The innermost frame of a rate table turns about x inside an opening 204 x 234 mm and carries a 200 mm square plate, 8 thick, whose upper face lies 35 below the axis; z is up from the axis crossing. Shaft flanges of 64 mm meet it at x ±100 with six M4 screws and one 4 mm dowel on a 52 mm circle and a 20 mm lead passage; the plate brings M4 screws at (±94, ±50) and (±50, ±94) and dowels at (0, ±94), balance bars sit at z 35 on M5 threads at (±93, ±36), a 6 mm lock pin enters at x -100, y 88, z -24, and a 16 mm test socket with a 26 mm flange faces up at (72, -81), its lead coming from the +x shaft. It must leave 130 mm square free for a 2 kg unit and take 200 N pressed on the plate; 40 a year.

Only the shaft ends need height, so the frame is two cheeks joined by low rails. The cheeks are 14 thick and 90 wide, and rise to z 35 to carry the balance bars. The rails are 12 x 22 and lie on the plate's edge, out of the unit's way. Even with 100 N at mid-span, taken as freely supported over 172 mm, a rail sees about 6 MPa at its dowel hole.

At 200 mm long the frame has 2 mm at each end of the opening. Each cheek has a 4 mm recess that centres the shaft flange, so screws only have to clamp.

The socket sits on a pad of 29 x 22 in one corner. Its lead runs in a groove underneath, which the plate closes. A matching pad in the opposite corner keeps the balance. The pads leave 132 mm between them.

I mill it in one piece from 6061-T651 plate, stretched to relieve its stresses, so both shaft seats belong to one stable part.

The model, in CadQuery:

```python
"""Inner frame."""

import math
import cadquery as cq

METRIC = {2.5: (0.45, 2.05, 2.9, 5.5), 3: (0.5, 2.5, 3.4, 6.5), 4: (0.7, 3.3, 4.5, 8), 5: (0.8, 4.2, 5.5, 10),
          6: (1, 5, 6.6, 11), 8: (1.25, 6.8, 9, 15), 12: (1.5, 10.5, 13.5, 20), 16: (1.5, 14.5, 17.5, 26)}
RUN_OUT = 3                     # pitches drilled beyond a blind thread
LEAD_IN = 0.5                   # chamfer on turned edges and on the mouths of seats
SLIP = 0.02                     # locating fits; the play comes off the shaft
PRESS = 0.02                    # a dowel's tight hole is reamed so much under, its other hole as much over
CUTTER_R = 10
DOWEL_DEPTH = 7
INNER_LOCK_SOCKET = (6.5, 9)
INNER_LOCK_AT = (-88, -24)
TABLE_W = 200
TABLE_DROP = 35
TABLE_CORNER = 6
TABLE_SCREW, TABLE_THREAD, TABLE_DOWEL = (94, 50), 11, (4, 12)
CHEEK_T, CHEEK_W, RAIL_T, RAIL_H = 14, 90, 12, 22
CORNER_PAD, CORNER_PAD_R = (29, 22), 3  # one carries the user socket, the opposite one balances it
USER_SOCKET_BORE = 16.5
USER_SOCKET_HOLES = 20.6
USER_SOCKET_AT = (72, -81)
USER_WAY = (8, 12)
BALANCE_PITCH = 72
BALANCE_THREAD = 14
TRUNNION_FLANGE, TRUNNION_SUNK, TRUNNION_PCD, TRUNNION_DOWEL = (64, 7), 4, 52, (4, 12)  # the shaft flange's diameter and thickness, its recess, hole circle and dowel
TRUNNION_THREAD = 11
DRIVE_BORE = 20


def circle_of(count, pcd, start=0):
    angles = [math.radians(start + 360 * k / count) for k in range(count)]
    return [(pcd / 2 * math.cos(a), pcd / 2 * math.sin(a)) for a in angles]


def four(x, y):
    return [(x, y), (-x, y), (-x, -y), (x, -y)]


def eight(x, y):
    return four(x, y) + four(y, x)


def two(x, y=0):
    return [(x, y), (-x, -y)]


TRUNNION_SCREWS, TRUNNION_DOWELS = circle_of(6, TRUNNION_PCD, 30), circle_of(1, TRUNNION_PCD, 60)
TABLE_SCREWS, TABLE_DOWELS = eight(*TABLE_SCREW), two(0, TABLE_SCREW[0])
BALANCE_AT, BALANCE_HOLES = two((TABLE_W - CHEEK_T) / 2), two(0, BALANCE_PITCH / 2)
BALANCE_SCREWS = [(x, y) for x, _ in BALANCE_AT for _, y in BALANCE_HOLES]
USER_SOCKET_SCREWS = four(USER_SOCKET_HOLES / 2, USER_SOCKET_HOLES / 2)
PAD_SCREWS = [(USER_SOCKET_AT[0] + x, USER_SOCKET_AT[1] + y) for x, y in USER_SOCKET_SCREWS]
CHEEK_FACES = [cq.Workplane(cq.Plane((s * TABLE_W / 2, 0, 0), (0, -1, 0), (s, 0, 0))) for s in (1, -1)]


def level(z):
    return cq.Workplane("XY", origin=(0, 0, z))


def under(z):
    """A face that looks down, with x as the piece has it."""
    return cq.Workplane(cq.Plane((0, 0, z), (1, 0, 0), (0, 0, -1)))


def bore(body, face, points, d, depth, lead_in=0):
    """Plain holes, down from a face."""
    body = body.cut(face.pushPoints(points).circle(d / 2).extrude(-depth))
    if lead_in:
        cone = cq.Solid.makeCone(d / 2 + lead_in, d / 2, lead_in, cq.Vector(0, 0, 0), cq.Vector(0, 0, -1))
        body = body.cut(face.pushPoints(points).eachpoint(lambda loc: cone.moved(loc), True))
    return body


def tapped(body, face, points, size, depth):
    pitch, core = METRIC[size][:2]
    body = bore(body, face, points, size, depth)
    return bore(body, face, points, core, depth + RUN_OUT * pitch)


def trunnion_seat(body, face, wall, hollow):
    body = bore(body, face, [(0, 0)], TRUNNION_FLANGE[0], TRUNNION_SUNK, LEAD_IN)
    body = bore(body, face, [(0, 0)], hollow, wall)
    seat = face.workplane(offset=-TRUNNION_SUNK)
    body = tapped(body, seat, TRUNNION_SCREWS, 4, TRUNNION_THREAD)
    return bore(body, seat, TRUNNION_DOWELS, TRUNNION_DOWEL[0] + SLIP, DOWEL_DEPTH)


INNER_WINDOW = (TABLE_W - 2 * CHEEK_T, TABLE_W - 2 * RAIL_T)
RAIL_TOP = RAIL_H - TABLE_DROP


def cheek():
    side, edge = CHEEK_W / 2, INNER_WINDOW[1] / 2 - CUTTER_R
    half = [(edge, -TABLE_DROP), (edge, RAIL_TOP), (side, RAIL_TOP), (side, TABLE_DROP)]
    return (
        cq.Workplane("YZ", origin=(-TABLE_W / 2, 0, 0))
        .polyline(half + [(-y, z) for y, z in reversed(half)]).close()
        .extrude(TABLE_W)
        .edges("|X")
        .filter(lambda e: abs(abs(e.Center().y) - side) < 0.01 and e.Center().z < 0)
        .fillet(CUTTER_R)
    )


def inner_window():
    x, y = INNER_WINDOW[0] / 2, INNER_WINDOW[1] / 2
    pad_x, pad_y = x - CORNER_PAD[0], y - CORNER_PAD[1]
    half = [(pad_x, -y), (pad_x, -pad_y), (x, -pad_y), (x, y)]
    return (
        level(-TABLE_DROP)
        .polyline(half + [(-px, -py) for px, py in half]).close()
        .extrude(2 * TABLE_DROP)
        .edges("|Z")
        .filter(lambda e: abs(e.Center().x) > x - 0.01 or abs(e.Center().y) > y - 0.01)
        .fillet(CUTTER_R)
        .edges("|Z")
        .filter(lambda e: abs(e.Center().x) < pad_x + 0.01 and abs(e.Center().y) < pad_y + 0.01)
        .fillet(CORNER_PAD_R)
    )


def user_way():
    """Under the socket's pad; the table closes it."""
    x, y = USER_SOCKET_AT
    return (
        level(-TABLE_DROP)
        .center(x, y + CORNER_PAD[1] / 2)
        .slot2D(CORNER_PAD[1] + USER_WAY[0], USER_WAY[0], 90)
        .extrude(USER_WAY[1])
    )


frame = level(-TABLE_DROP).rect(TABLE_W, TABLE_W).extrude(RAIL_H).edges("|Z").chamfer(TABLE_CORNER)
frame = frame.union(cheek()).cut(inner_window())
for face in CHEEK_FACES:
    frame = trunnion_seat(frame, face, CHEEK_T, DRIVE_BORE)
frame = bore(frame, CHEEK_FACES[1], [INNER_LOCK_AT], *INNER_LOCK_SOCKET, LEAD_IN)
frame = tapped(frame, level(TABLE_DROP), BALANCE_SCREWS, 5, BALANCE_THREAD)
frame = bore(frame, level(RAIL_TOP), [USER_SOCKET_AT], USER_SOCKET_BORE, RAIL_H)
frame = frame.cut(user_way())
frame = tapped(frame, level(RAIL_TOP), PAD_SCREWS, 3, 8)
frame = tapped(frame, under(-TABLE_DROP), TABLE_SCREWS, 4, TABLE_THREAD)
frame = bore(frame, under(-TABLE_DROP), TABLE_DOWELS, TABLE_DOWEL[0] - PRESS, DOWEL_DEPTH)

result = frame
```
